Design the straight middle of a robot's upper arm. It links a shoulder piece and an elbow piece, each with a round spigot 132.7 mm across and 60 mm long behind a shoulder of 140 mm diameter. The two shoulders stand 497 mm apart, and the outside should run flush between them. Straps made for 140 mm hold air hoses on it, and a cable bundle of 7 mm runs inside. The shoulder joint loads it in bending with up to 1.1 kNm at peak. Every gram here also loads that joint. It is used indoors, to IP54, and 500 are needed a year.

A round tube resists bending from every side and leaves room for the cables, so standard 6061-T6 tube of 140 × 4 mm is sawn to 497 mm. It weighs about 2.2 kg.

Drawn or extruded bores are not round enough for an even glue line. Both ends are therefore bored to 133 mm, 61 mm deep, which leaves 0.15 mm all round the spigots and a 3.5 mm wall. There 1.1 kNm gives 1.1 × 10⁶ × 70 / (3.5 × 10⁶) = 22 MPa.

Bonding avoids welds, which would soften the T6 temper. The bending puts 1.1 × 10⁶ / (π × 66.4² × 60) = 1.3 MPa of shear into the glue.

Two 6 mm pins at each end, 10 and 50 mm in, fix the angle while the glue sets and back it up afterwards. Their four holes are reamed in one line. The outside is painted.

The part in OpenSCAD (millimetres):

```openscad
// Upper arm tube.

$fn = 360;
eps = 0.1;

UPPER_ARM = 845;
LARGE_NECK = 134;  // from the crossing of barrel and branch to the face of the branch's collar
MEDIUM_NECK = 104;
UPPER_TUBE = 70;
UPPER_WALL = 4;
UPPER_LAP = 60;
LAP_BORING = 0.5;  // the tubes' ends are bored true for the glue line
LAP_PIN = 6;
UPPER_PIN_ANGLE = 125;
LAP_PIN_LEVELS = [10, 50];  // from the tube's end
SHOULDER_CONE = 70;
ELBOW_CONE = 40;
UPPER_START = LARGE_NECK + SHOULDER_CONE;
UPPER_LENGTH = UPPER_ARM - UPPER_START - MEDIUM_NECK - ELBOW_CONE;

module lap_pin_hole(z) {
    rotate([0, 0, UPPER_PIN_ANGLE])
        translate([UPPER_TUBE - UPPER_WALL - eps, 0, z])
            rotate([0, 90, 0])
                cylinder(d = LAP_PIN, h = UPPER_WALL + 2 * eps);
}

module link_tube(length) {
    bore = UPPER_TUBE - UPPER_WALL;
    seat = bore + LAP_BORING;
    lap = UPPER_LAP + 1;

    difference() {
        rotate_extrude()
            polygon([
                [seat, 0], [UPPER_TUBE, 0], [UPPER_TUBE, length], [seat, length],
                [seat, length - lap], [bore, length - lap - 1], [bore, lap + 1], [seat, lap]
            ]);
        for (level = LAP_PIN_LEVELS, z = [level, length - level])
            lap_pin_hole(z);
    }
}

link_tube(UPPER_LENGTH);
```
